- Lid of a photoresist filter housing; it collects the filtered resist and lets bubbles out. Datum: centre of the underside, z = 0.
- Housing: 56 mm bore, with its end face at z = 4. An O-ring of 58 x 1.5 mm lies in a 61 mm rebate there.
- A screwed ring with a 51.5 mm hole presses the lid down at z = 8.
- Cartridge below: its shoulder is at z = -1. Its spigot, for a 16 mm socket, reaches z = 11 and carries two O-rings at z = 4 and 8.
- On top, in the centre: a tube stub with an M8 x 0.75 nose, 8.3 mm long, and an 11 mm collar.
- On top at (0, -18.5): a vent fitting with an R 1/8 thread.
- 8 bar at worst; resist and its solvents.
- Make 300 a year.

The cap is wetted and opened at each filter change, so it is 316L, turned from a slug in two chuckings. The vent port is drilled and tapped in a jig.

A 55.9 mm spigot centres it in the housing, and a flange of 63 x 4 mm covers the O-ring and takes the ring's pressure. Above that the body is 51 mm across, to pass the ring.

The height of 25 mm is a stack: 13 mm of cartridge socket, 2.5 mm of solid metal, and 9.5 mm for the stub's socket and its sunk seat. A 3.2 mm hole joins the two sockets. The cartridge's socket opens with a 2.5 mm cone, which ends below the first O-ring and eases both in.

The vent's 4 mm passage runs straight down to the underside, outside the cartridge's spigot, where bubbles gather. Its thread leaves 2.1 mm of wall below the rim's chamfer.

The model, in OpenSCAD:

```openscad
// Tower cap.

$fn = 96;

NOSE_D = 8;
NOSE_PITCH = 0.75;
NOSE_TAP = 7.15;
NOSE_DEPTH = 8.3;
SHELL_BORE = 56;
CAP_D = 51;
CAP_H = 25;
CAP_FLANGE = 63;
CAP_T = 4;
CAP_SPIGOT = 4;
VENT_Y = -18.5;
SPIGOT_D = 16;
SPIGOT_L = 12;
BOSS_SPOT = 12;
BOSS_SUNK = 1.2;
STUB_BORE = 3.2;
PASSAGE = 4;
PIPE = 9.73;
PIPE_PITCH = 0.907;
PIPE_TAP = 8.5;
CHAMFER = 0.5;
eps = 0.01;

module rod(d, z0, z1) {
    translate([0, 0, z0]) cylinder(d = d, h = z1 - z0);
}

// A blind hole with its point, down from z = 0.
module drilled(d, depth) {
    rotate_extrude()
        polygon([
            [0, -depth - d / 2 / tan(59)],
            [d / 2, -depth],
            [d / 2, eps],
            [0, eps]
        ]);
}

module tapped(d, depth, pitch) {
    rod(d, -depth, eps);
    drilled(d - pitch, depth + 2 * pitch);
}

module nose_socket() {
    rod(NOSE_D, -NOSE_TAP, eps);
    rod(NOSE_D - NOSE_PITCH, -NOSE_DEPTH, eps);
}

module stub_port(depth) {
    rod(BOSS_SPOT, -BOSS_SUNK, 1.5);
    drilled(STUB_BORE, depth);
    translate([0, 0, -BOSS_SUNK]) nose_socket();
}

module body() {
    cap_r = CAP_D / 2;
    spigot_r = (SHELL_BORE - 0.1) / 2;
    rotate_extrude()
        polygon([
            [spigot_r - CHAMFER, 0],
            [spigot_r, CHAMFER],
            [spigot_r, CAP_SPIGOT],
            [CAP_FLANGE / 2, CAP_SPIGOT],
            [CAP_FLANGE / 2, CAP_SPIGOT + CAP_T],
            [cap_r, CAP_SPIGOT + CAP_T],
            [cap_r, CAP_H - CHAMFER],
            [cap_r - CHAMFER, CAP_H],
            [0, CAP_H],
            // cartridge socket
            [0, SPIGOT_L + 1],
            [SPIGOT_D / 2, SPIGOT_L + 1],
            [SPIGOT_D / 2, 2.5],
            [(SPIGOT_D + 3) / 2, 0]
        ]);
}

difference() {
    body();
    translate([0, 0, CAP_H]) stub_port(CAP_H);
    translate([0, VENT_Y, CAP_H]) {
        tapped(PIPE, PIPE_TAP, PIPE_PITCH);
        drilled(PASSAGE, CAP_H + eps);
    }
}
```
